- Closes the rear end of a drone's slide-in battery pack, and houses its two side latches and power button.
- Datum: pack's centre, on the seam with the case; y aft, z up, in mm.
- Case at the seam: 67.1 wide, 37 high, wall 1.1.
- The pack slides in a tunnel whose mouth, at y 20.5, is 68 x 37.9. The cap may stand 5 out of it.
- Four cells, 0.4 kg, end in a flat plate 62 x 31.2 on the seam plane. It needs backing.
- Latches at z 9.75, one each side: 12.6 high, y 0.3 to 14.1. Each slides 2 inward from x ±26.5, against a 5 mm spring seated at x ±24.5. A lip on each, 14 high, y 2.3 to 15.9 and x ±30.7 to ±32.3, catches behind the side wall and keeps it in.
- Power button: M8, nut inside, on the centreline at z 9.75, facing aft.
- Lithium cells: the plastic must put itself out.
- 3,000 a year.

Cells call for a flame-retardant grade, so the cap is moulded in PC-ABS V0, which also welds to a case of the same plastic.

The mould opens along the pack. Both latch slots are open toward the seam, so the core forms them and no slides are needed. Each is 13.1 mm high and leads to a guide whose back wall, at x ±24.5, seats the spring and stops the pressed latch.

The sides are 1.1 mm thick, as on the case, and the rear wall 1.4. Outside, the cap narrows slightly toward the tail and ends at y 23.5, which leaves 3 mm to grip. One crosswise and two upright ribs, 0.9 mm thick at the edge and 1.3 at the root, reach the seam plane and back the cells' plate.

Two tongues stand 1.4 mm past the seam and locate the cap sideways in the case. They don't set its height, so the welding nest must. The plastic is fed where the power button goes. Drilling the 8.2 mm hole for it removes the gate mark.

CAD program (FreeCAD, mm):

```python
"""Battery cap, in the drone's coordinates: the pack's centre on the seam is at (0, 45.5, 50.75)."""

import math
import FreeCAD as App
import Part
from FreeCAD import Vector

CORE_DRAFT = 0.55
SIDES = (1, -1)
HALF, WALL = 35.5, 1.5
TAIL_Y = 66
LOW_DECK_Z = 30.5
TOP_DECK_Z = 71
DECK = 1.3
PACK_PLAY, PACK_WALL, CAP_WALL, PACK_SPLIT_Y, PACK_END_Y = 0.25, 1.1, 1.4, 45.5, 69
PACK_R = 0.5
CAP_RIB_X = 11
CAP_RIB_Z = 43
LATCH_Y = (45.8, 59.6)
LATCH_Z = 60.5
LATCH_H = 12.6
LATCH_X = 26.5
LATCH_TRAVEL = 2


def slope(degrees):
    return math.tan(math.radians(degrees))


def outline(points, y, inset=0.0):
    """A closed wire through (x, z) or (x, z, corner radius), drawn in by inset."""
    flat = [Vector(p[0], p[1], 0) for p in points]
    hand = math.copysign(1, sum(a.cross(b).z for a, b in zip(flat, flat[1:] + flat[:1])))
    corners = []
    for k, p in enumerate(flat):
        a = (p - flat[k - 1]).normalize()
        b = (flat[(k + 1) % len(flat)] - p).normalize()
        bend = math.atan2(a.cross(b).z, a.dot(b))
        left = Vector(-a.y - b.y, a.x + b.x, 0).normalize()
        p = p + left * (hand * inset / math.cos(bend / 2))
        r = 0
        if len(points[k]) > 2 and points[k][2]:
            r = max(points[k][2] - inset * hand * math.copysign(1, bend), 0.2)
        run = r * math.tan(abs(bend) / 2)
        middle = p + left * math.copysign(r / math.cos(bend / 2) - r, bend)
        corners.append([Vector(q.x, y, q.y) for q in (p - a * run, middle, p + b * run)])
    edges = []
    for here, following in zip(corners, corners[1:] + corners[:1]):
        if (here[0] - here[2]).Length > 1e-6:
            edges.append(Part.Arc(*here).toShape())
        edges.append(Part.LineSegment(here[2], following[0]).toShape())
    return Part.Wire(edges)


def prism(points, start, end, draft=0.0, inset=0.0):
    """The outline at start, drawn out along y to end and narrowing by the draft."""
    first = outline(points, start, inset)
    if not draft:
        return Part.Face(first).extrude(Vector(0, end - start, 0))
    last = outline(points, end, inset + abs(end - start) * slope(draft))
    return Part.makeLoft([first, last], True, True)


def rect(x0, x1, z0, z1, r=0):
    return [(x0, z0, r), (x1, z0, r), (x1, z1, r), (x0, z1, r)]


def inside_corners(part):
    """The sharp edges at which two faces meet hollow."""

    def hollow(edge):
        middle = edge.valueAt((edge.FirstParameter + edge.LastParameter) / 2)
        faces = part.ancestorsOfType(edge, Part.Face)
        first, second = (f.normalAt(*f.Surface.parameter(middle)) for f in (faces[0], faces[-1]))
        if math.degrees(first.getAngle(second)) <= 40:
            return False
        return part.isInside(middle + (first - second).normalize() * 0.05, 1e-6, True)

    return [e for e in part.Edges if hollow(e)]


def tunnel(start, end, inset=0.0, corner=2.5):
    """The battery tunnel's section at start, drawn in by inset, then drawn out to end and narrowing that way."""
    section = rect(WALL - HALF, HALF - WALL, LOW_DECK_Z + DECK, TOP_DECK_Z - DECK, corner)
    return prism(section, start, end, CORE_DRAFT, inset + (TAIL_Y - start) * slope(CORE_DRAFT))


PACK_HALF = HALF - WALL - PACK_PLAY - (TAIL_Y - PACK_SPLIT_Y) * slope(CORE_DRAFT)  # at the seam of case and cap
SPRING_SEAT_X = LATCH_X - LATCH_TRAVEL


def latch_slots(reach=0.5):
    return [
        prism(
            rect(s * (PACK_HALF - 2), s * (PACK_HALF + reach), LATCH_Z - LATCH_H / 2 - 0.25, LATCH_Z + LATCH_H / 2 + 0.25),
            PACK_SPLIT_Y - 3, LATCH_Y[1] + 0.2, CORE_DRAFT,
        )
        for s in SIDES
    ]


def cap_moulding():
    floor, low, high = PACK_END_Y - CAP_WALL, LATCH_Z - LATCH_H / 2 - 0.15, LATCH_Z + LATCH_H / 2 + 0.15
    tongue_x, tongue_z = PACK_HALF - PACK_WALL - 1.2, (38, 50)

    cap = tunnel(PACK_SPLIT_Y, PACK_END_Y, PACK_PLAY)
    cap = cap.makeFillet(1.5, [e for e in cap.Edges if abs(e.CenterOfMass.y - PACK_END_Y) < 0.01])
    cap = cap.cut(tunnel(PACK_SPLIT_Y, floor, PACK_PLAY + PACK_WALL))

    for s in SIDES:
        guide = [
            (SPRING_SEAT_X - 1.2, low - 1.2), (28.2, low - 1.2), (28.2, low), (SPRING_SEAT_X, low),
            (SPRING_SEAT_X, high), (28.2, high), (28.2, high + 1.7), (SPRING_SEAT_X - 1.2, high + 1.7),
        ]
        cap = cap.fuse(prism([(s * x, z) for x, z in guide], PACK_SPLIT_Y, floor + 0.3, -CORE_DRAFT, 0.15)).removeSplitter()
        block = rect(s * tongue_x, s * (PACK_HALF - 0.6), *tongue_z)
        cap = cap.fuse(prism(block, PACK_SPLIT_Y, floor + 0.3, -CORE_DRAFT)).removeSplitter()

    # they back the cells' end plate
    ribs = [rect(0.6 - PACK_HALF, PACK_HALF - 0.6, CAP_RIB_Z - 0.45, CAP_RIB_Z + 0.45)]
    ribs += [rect(s * CAP_RIB_X - 0.45, s * CAP_RIB_X + 0.45, LOW_DECK_Z + DECK + 1.2, 63) for s in SIDES]
    cap = cap.fuse([prism(rib, PACK_SPLIT_Y, floor + 0.3, -CORE_DRAFT) for rib in ribs]).removeSplitter().Solids[0]

    def latch_stop(edge):  # a pressed latch fills these corners
        centre = edge.CenterOfMass
        return abs(abs(centre.x) - SPRING_SEAT_X) < 0.3 and centre.y < floor - 1

    cap = cap.makeFillet(PACK_R, [e for e in inside_corners(cap) if not latch_stop(e)])

    # tongues that locate it sideways in the case
    tongues = [
        prism(rect(s * tongue_x, s * (PACK_HALF - PACK_WALL - 0.1), *tongue_z), PACK_SPLIT_Y - 1.4, PACK_SPLIT_Y)
        for s in SIDES
    ]
    cap = cap.fuse(tongues).removeSplitter()
    return cap.cut(latch_slots())


# for the power button
button_hole = Part.makeCylinder(8.2 / 2, CAP_WALL + 1, Vector(0, PACK_END_Y + 0.5, LATCH_Z), Vector(0, -1, 0))

result = cap_moulding().cut(button_hole)
Part.show(result)
```
